We need the top contact of a drop-out fuse holder for 12 kV lines. It closes the fuse tube, clamps the fuse link's button and latches the holder shut.

Heights are from the end face of the tube's bronze neck, on one axis:
- **Neck:** M22 × 1.5, threaded from 1 to 9 mm below the face. A 31 mm shoulder lies at 12 mm below.
- **Button:** 19 mm across, 2.5 mm thick, lying on the face.
- **Socket, when closed:** mouth 7 mm above, 18.5 mm wide, with 45° walls narrowing to 7.5 mm over 5.5 mm. A 6.5 mm rivet head hangs 1 mm below its roof. Enter the mouth by about 4 mm.

The sprung socket presses down with 60 N and carries 100 A. The holder swings in and out sideways, tilting slightly. Opening with 130 N at the pull ring, square to the tube, puts about 110 N across the contact (130 N × 260/307 mm, both measured from the hinge).

Crews change links on the ground by hand, without a tool for this part. It lives outdoors in rain and salt, -40 to +40 °C. 20,000 a year.

Everything here is round about one axis, so the cap is turned from free-cutting C360 brass bar. It is silvered because bare brass would tarnish outdoors and heat the contact at 100 A.

The crown is part of a sphere, which seats in the conical socket even when the holder tilts. Its 12.5 mm radius touches the 45° wall on a 17.7 mm circle, just inside the 18.5 mm mouth. Above about 13.1 mm it would ride on the mouth's edge; below about 11.5 mm it would hit the rivet head. The crown enters by 4.1 mm and clears that head by 0.4 mm.

The flat floor is 13.5 mm deep. With the button clamped, the skirt stops 1 mm short of the shoulder, so the tightening force goes into the button. Current then passes straight up through solid brass, 8.6 mm thick at the middle.

Just over five turns of thread engage. A 3 mm relief above them lets the threading tool run out before the floor. The 26 mm outside leaves 1.8 mm of wall there, and is knurled for tightening by hand.

The model, in build123d:

```python
"""Cap, crown up. z = 0 is the skirt's lower edge, 11 mm below the end face of the neck.

LUG_Z, UPPER_Z and the levels worked out from them (LUG_OUT, MOUTH_Z, CAP_Z, SEAT_Z)
are heights from the middle of the cutout's insulator.
"""

from math import sqrt
from build123d import *

BAR_T = 6
LUG_Z = 148
STRIP_DROP = 28
SOCKET_D = 7.5
SOCKET_H = 5.5
UPPER_Z = 73
UPPER_L = 31
NECK_D = 22
NECK_L = 12
RELIEF_W = 3
CAP_D, CAP_L, CAP_GAP, CAP_RELIEF, CROWN_R, EDGE = 26, 16, 1, 22.4, 12.5, 1
BUTTON_H = 2.5
UP, DOWN = (Align.CENTER, Align.CENTER, Align.MIN), (Align.CENTER, Align.CENTER, Align.MAX)
LUG_OUT = LUG_Z + BAR_T / 2
MOUTH_Z = LUG_OUT - STRIP_DROP
LATCH_DEPTH = SOCKET_D / 2 + SOCKET_H - CROWN_R * (sqrt(2) - 1)
CAP_Z, SEAT_Z = UPPER_Z + UPPER_L + CAP_GAP, UPPER_Z + UPPER_L + NECK_L
CAP_H, CAP_DEPTH = MOUTH_Z + LATCH_DEPTH - CAP_Z, SEAT_Z + BUTTON_H - CAP_Z
CROWN_D = 2 * sqrt(CROWN_R ** 2 - (CROWN_R + CAP_L - CAP_H) ** 2)


def dome(across, high):
    with BuildPart() as head:
        with BuildSketch(Plane.XZ):
            with BuildLine():
                TangentArc((0, high), (across / 2, 0), tangent=(1, 0))
                Polyline((across / 2, 0), (0, 0), (0, high))
            make_face()
        revolve(axis=Axis.Z)
    return head.part


with BuildPart() as cap:
    Cylinder(CAP_D / 2, CAP_L, align=UP)  # knurled
    chamfer(cap.edges().sort_by(Axis.Z)[-1], EDGE)
    chamfer(cap.edges().sort_by(Axis.Z)[0], EDGE / 2)
    add(Pos(0, 0, CAP_L) * dome(CROWN_D, CAP_H - CAP_L))
    Cylinder(NECK_D / 2, CAP_DEPTH, align=UP, mode=Mode.SUBTRACT)
    with Locations((0, 0, CAP_DEPTH)):
        Cylinder(CAP_RELIEF / 2, RELIEF_W, align=DOWN, mode=Mode.SUBTRACT)

result = cap.part
```
